Back, sides and door rim of a control cabinet, 610 wide, 205 deep and 760 mm high with its separate 1.5 mm roof and floor; two a year, 42 kg filled. Positions run from the narrow front wall and the cabinet's underside. The back hangs on M10 screws at 105 and 385, heights 220 and 645; carries a 500 x 620 mm wired panel on M6 standoffs at 80 and 530, heights 80 and 650; and takes M20 cable glands at 155, 235, 315, 395 and 435, height 715. The front wall takes 22 mm buttons 47 and 152 mm from the back at height 714, and 106 mm at 658. Three M5 door clamps sit on the rim, 16 mm in, at heights 90, 380 and 670. The panel goes in through the door.

One sheet of 1.5 mm DC01, folded four times, makes the back, both sides and two door rims, so only roof and floor have to be welded on to close the box. It is 757 mm high, which leaves 1.5 mm for each of them.

The rims are 45 mm wide. They give a gasket its seat, and the 520 mm between them lets the 500 mm panel through already wired.

The 12 mm holes for the M10 screws allow for the welded frame behind. If one screw took the whole 412 N, it would press on 10 x 1.5 mm with 27 MPa. Standoffs and clamp nuts are pressed into 8.7 and 6.4 mm holes, because the sheet is too thin for threads. Button holes are 22.3 mm, to IEC 60947-5-1, and gland holes 20.4 mm. The laser cuts them all in the flat.

CAD program (OpenSCAD, mm):

```openscad
/*
Cabinet shell.

The origin lies on the back's outer face, midway between the sides, at the sheet's lower edge: 1.5 above the cabinet's underside. The front wall's outer face is at y = -305.
The places among the constants count from the whole machine's origin, on the floor; seen_from(SHELL) brings them here.
*/

$fn = 96;
eps = 0.01;

RIGHT = [0, 90, 0];
LEFT = [0, -90, 0];
FRONT = [90, 0, 0];
CLINCH_HOLE_5 = 6.4;
CLINCH_HOLE_6 = 8.7;
SHEET = 1.5;
FRAME_L = 1440;
LOW_Z = 370;
CABINET_RAIL_Z = [LOW_Z, 795];
CABINET_SCREW_Y = [120, 400];
CABINET_X = -FRAME_L / 2;
CABINET_Y = 320;
CABINET_Z = 150;
CABINET_D = 205;
CABINET_W = 610;
CABINET_H = 760;
RIM = 45;
CABINET_FACE = CABINET_X - CABINET_D;
CABINET_FRONT = CABINET_Y - CABINET_W / 2;
DOOR_CLAMP_Y = 31;
DOOR_CLAMP_Z = [240, 530, 820];
BUTTON_HOLE = 22.3;  // IEC 60947-5-1
BUTTONS = [[-767, 864], [-872, 864], [-826, 808]];  // Stop, Reset, Start
PANEL_Z = 515;
PANEL_SCREWS = [450, 570];
BACK_GLAND_Y = [170, 250, 330, 450, 410];
BACK_GLAND_Z = 865;

SHELL = [CABINET_X, CABINET_Y, CABINET_Z + SHEET];
CABINET_HOLES = [for (z = CABINET_RAIL_Z, y = CABINET_SCREW_Y) [CABINET_X, y, z]];
BUTTON_HOLES = [for (b = BUTTONS) [b[0], CABINET_FRONT, b[1]]];
DOOR_CLAMP_HOLES = [for (z = DOOR_CLAMP_Z) [CABINET_FACE, DOOR_CLAMP_Y, z]];
STANDOFF_HOLES = [for (y = [-1, 1], z = [-1, 1])
    [CABINET_X, CABINET_Y + y * PANEL_SCREWS[0] / 2, PANEL_Z + z * PANEL_SCREWS[1] / 2]];
BACK_HOLES = [for (y = BACK_GLAND_Y) [CABINET_X, y, BACK_GLAND_Z]];


module seen_from(place) {
    translate(-place) children();
}

// Holes through the sheet from its outer face, which looks along facing.
module drilled(places, facing, d) {
    for (p = places)
        translate(p) rotate(facing)
            translate([0, 0, -SHEET - eps]) cylinder(d = d, h = SHEET + 2 * eps);
}

// The outline of the folded sheet, inset from its outer faces; r is the bend radius there.
module outline(inset, r) {
    translate([-CABINET_D + inset, -CABINET_W / 2 + inset])
        offset(r = r) offset(delta = -r)
            square([CABINET_D - 2 * inset, CABINET_W - 2 * inset]);
}

// The section of the folded sheet, open between the rims.
module section() {
    opening = CABINET_W - 2 * RIM;
    difference() {
        outline(0, 2 * SHEET);
        outline(SHEET, SHEET);
        translate([-CABINET_D - eps, -opening / 2])
            square([SHEET + 2 * eps, opening]);
    }
}


difference() {
    linear_extrude(height = CABINET_H - 2 * SHEET) section();
    seen_from(SHELL) {
        drilled(BUTTON_HOLES, FRONT, BUTTON_HOLE);
        drilled(DOOR_CLAMP_HOLES, LEFT, CLINCH_HOLE_5);
        drilled(BACK_HOLES, RIGHT, 20.4);
        drilled(CABINET_HOLES, RIGHT, 12);
        drilled(STANDOFF_HOLES, RIGHT, CLINCH_HOLE_6);
    }
}
```
